The thin tail of a sensing circuit (0.2 mm) carries a harness connector on its underside. This part backs the tail from above, so that plugging in doesn't strain the solder. Origin: middle of the tail's end edge; x back along the tail.

- Plugging force: 60 N along x, 4 mm below the tail's underside.
- Two 4.8 mm plastic rivets at (10, 21.5) and (17, -21.5) mm fix tail and part to the module's end plate.
- The connector's body is 32 mm wide and reaches back to x = 15 mm, its solder tails to 18 mm.
- Five 0.9 mm locating pegs come up through the tail at (7, ±15), (10, ±15) and (8.5, 0) mm and end 1 mm above it.
- It is bonded on before reflow soldering and must stay flat through it.
- Must insulate. 100,000 a year.

Reflow heat, flatness and insulation all point to FR4, and the circuit's maker can drill and rout it in panels with stock cutters.

The plate is 30 × 52 mm, enough to back the connector and its solder tails and to leave 2 mm outside the rivet holes. A thickness of 1 mm brings the pegs flush with the top. It is also strong enough. The 60 N act 4.7 mm below the plate's middle, a moment of 282 N mm. The weakest section, at x = 10 mm, is 44.6 mm wide after its rivet and peg holes, so the stress is 282 / 7.43 = 38 MPa, low for glass-epoxy.

The rivet holes are 5 mm for 4.8 mm rivets. The peg holes are 1.2 mm, with 0.15 mm of play round each peg, so the pegs locate the connector without jamming. The corners have a 4 mm radius.

The model, in build123d:

```python
"""Stiffener."""

from build123d import *

PLATE_T = 1
STIFFENER_L, STIFFENER_W, STIFFENER_R = 30, 52, 4
RIVET_D, RIVETS = 5, [(10, 21.5), (17, -21.5)]  # for rivets of 4.8
PEG_HOLE = 1.2
PEGS = [(7, 15), (10, 15), (8.5, 0), (7, -15), (10, -15)]


def patch(x0, x1, y0, y1, r=0):
    """A rectangle between two x and two y, with corners of radius r."""
    with BuildSketch(mode=Mode.PRIVATE) as s:
        with Locations(((x0 + x1) / 2, (y0 + y1) / 2)):
            Rectangle(abs(x1 - x0), abs(y1 - y0))
        if r:
            fillet(s.vertices(), r)
    return s.sketch


with BuildPart() as p:
    extrude(patch(0, STIFFENER_L, -STIFFENER_W / 2, STIFFENER_W / 2, STIFFENER_R), PLATE_T)
    with Locations(RIVETS):
        Hole(RIVET_D / 2)
    with Locations(PEGS):
        Hole(PEG_HOLE / 2)

result = p.part
```
